This part links the hinge behind the wearer's back to the bracket that runs round the hip of a leg exoskeleton, and it sets the hip width.

Measured from the hinge axis:
- A bush, 20 mm bore, 23 mm outside and 10 mm long, is pressed in at the axis. Thrust washers of 36 mm run on both faces.
- A fixed 8 mm dowel stands 24 mm above the axis and must end the swing at ±10°.
- The hip bracket's band is 45 mm high and lies against the rear face. Four M5 bolts hold it, 30 mm apart along the band and 28 mm in height. The nearest pair is 55 mm from the axis at the narrowest setting, and the band must move out 45 mm in steps of 15.

The hip drive twists the part about its length with 26.5 N m. Two a year.

A flat plate does all of this, so I laser cut it from 10 mm 6061-T6, the bush's length, and drill it in a jig. The bush's bore is cut small and then reamed to 23 H7, since a laser's edge is too rough and tapered for a press fit. The arm is 45 mm high like the band. Counting only the 35 mm left beside a pair of bolt holes, the twist gives about 27 MPa, far below yield.

Twelve M5 threads in two rows, 55 to 130 mm from the axis, give four settings. Threads in the plate save loose nuts.

The stop is an arc slot, 9 mm wide, on the dowel's 24 mm radius. The dowel has 0.5 mm of room each side, worth 1.2°, so the slot's centreline runs only 8.8° each way to end the swing at 10°. The slot's outer edge is 28.5 mm from the axis. A head of 30 mm radius centred on the axis would leave 1.5 mm of metal above it, so I raise the head by 6 mm and get 7.5 mm. Fillets of 12 mm join head and arm.

The model, in CadQuery:

```python
"""Width connector.

x points toward the wearer's middle, y backward and z up. The hinge axis runs along y through the origin, and the plate lies from y = 202.5 to 212.5.
"""

import math
import cadquery as cq

ABDUCTION_LIMIT = 10
LEAD = 0.4  # half the lead-in of the bush's bore
DEPTH = 201  # from the origin back to the face on which the front thrust washer lies
HUB_BUSH_OD = 23
THRUST_T = 1.5
CONNECTOR_R, CONNECTOR_RISE, CONNECTOR_L, CONNECTOR_T = 30, 6, 138, 10
CONNECTOR_Y = DEPTH + THRUST_T
SLOT_R, SLOT_DOWEL, SLOT_WIDTH = 24, 8, 9  # the abduction stop
BAND_H = 45
HOLE_PITCH = 15
CONNECTOR_HOLES = [(-55 - HOLE_PITCH * k, z) for k in range(6) for z in (-14, 14)]  # for widths of 347 to 437
BAND_Y = CONNECTOR_Y + CONNECTOR_T


def asin(ratio):
    return math.degrees(math.asin(ratio))


# where the round head meets the band's upper and lower edges
top_x = -math.sqrt(CONNECTOR_R**2 - (BAND_H / 2 - CONNECTOR_RISE) ** 2)
bottom_x = -math.sqrt(CONNECTOR_R**2 - (BAND_H / 2 + CONNECTOR_RISE) ** 2)

connector = (
    cq.Workplane("XZ", origin=(0, BAND_Y, 0))
    .moveTo(-CONNECTOR_L, -BAND_H / 2)
    .lineTo(bottom_x, -BAND_H / 2)
    .threePointArc((CONNECTOR_R, CONNECTOR_RISE), (top_x, BAND_H / 2))
    .lineTo(-CONNECTOR_L, BAND_H / 2)
    .close()
    .extrude(CONNECTOR_T)
)
connector = connector.edges("|Y and (not <X)").fillet(12)
connector = connector.edges("|Y and <X").fillet(4)

# the bush's bore, with its lead-in at the front, and the width holes
connector = (
    connector.faces("<Y")
    .workplane(origin=(0, 0, 0))
    .cskHole(HUB_BUSH_OD, HUB_BUSH_OD + 4 * LEAD, 90)
    .pushPoints(CONNECTOR_HOLES)
    .hole(5)
)

# the curved slot of the abduction stop
swing = math.radians(ABDUCTION_LIMIT - asin((SLOT_WIDTH - SLOT_DOWEL) / 2 / SLOT_R))
inner, outer = SLOT_R - SLOT_WIDTH / 2, SLOT_R + SLOT_WIDTH / 2
s, c = math.sin(swing), math.cos(swing)
slot = (
    cq.Workplane("XZ", origin=(0, BAND_Y, 0))
    .moveTo(outer * s, outer * c)
    .threePointArc((0, outer), (-outer * s, outer * c))
    .tangentArcPoint((-inner * s, inner * c), relative=False)
    .threePointArc((0, inner), (inner * s, inner * c))
    .tangentArcPoint((outer * s, outer * c), relative=False)
    .close()
    .extrude(CONNECTOR_T)
)

result = connector.cut(slot)
```
